Four equal posts carry the drive plate of a benchtop spin coater over its base plate, 98 mm from face to face, at the corners of a 102 x 252 mm rectangle; 40 machines a year need 160 of them. The drive on the plate is estimated at 7 kg and runs at up to 6000 rpm, so the posts must not let it sway in resonance at 100 Hz, and its speed changes twist the plate in its own plane with up to 7.1 N m. Both plates are 12 mm thick and can be reached from their outer faces, with 13 mm free under the base, and a belt guard passes 13 mm from the axis of two of the posts.

Stiffness matters here, not strength. The corners lie 136 mm from the middle of the rectangle, so 7.1 N m puts only 7.1 / (4 × 0.136) = 13 N sideways on each post.

I use 25 mm round 6061 bar, the thickest plain size that passes the guard, with 0.5 to spare. With its ends held square, one post has a side stiffness of 12 × 69 000 × 19 200 / 98³ = 17 kN/mm. Four of them under 7 kg sway at about 500 Hz, far above 100; what the base plate adds in flexibility must be tested on the machine.

The bar is faced to 98, chamfered and tapped. All four must have the same length, or the plate is bent when it is screwed down. Each end has an M8 thread 18 deep: a 25 mm screw through a 12 mm plate enters 13, and its 8 mm head fits the space under the base.

CAD program (OpenSCAD, mm):

```openscad
// Drive post.

$fn = 96;

PITCH = 1.25;  // M8
DRILL_ANGLE = 140;
WALL_Z0 = 25;
PLATE_Z = 123;
POST_D = 25;
POST_THREAD_L = 18;
CHAMFER = 0.5;

length = PLATE_Z - WALL_Z0;
eps = 0.01;

function drill_point(d) = d / 2 / tan(DRILL_ANGLE / 2);

function core_size(d) = round((d - PITCH) * 10) / 10;

// A hole that goes down from z = 0.
module drill(d, depth) {
    translate([0, 0, -depth])
        cylinder(d = d, h = depth + eps);
}

// A hole that ends in the drill's point.
module blind(d, depth) {
    rotate_extrude()
        polygon([
            [0, -depth - drill_point(d)],
            [d / 2, -depth],
            [d / 2, eps],
            [0, eps]
        ]);
}

// A blind thread, drilled three pitches deeper.
module tap(d, depth) {
    drill(d, depth);
    blind(core_size(d), depth + 3 * PITCH);
}

module post() {
    r = POST_D / 2;
    rotate_extrude()
        polygon([
            [0, 0],
            [r - CHAMFER, 0],
            [r, CHAMFER],
            [r, length - CHAMFER],
            [r - CHAMFER, length],
            [0, length]
        ]);
}

difference() {
    post();
    translate([0, 0, length])
        tap(8, POST_THREAD_L);
    rotate([180, 0, 0])
        tap(8, POST_THREAD_L);
}
```
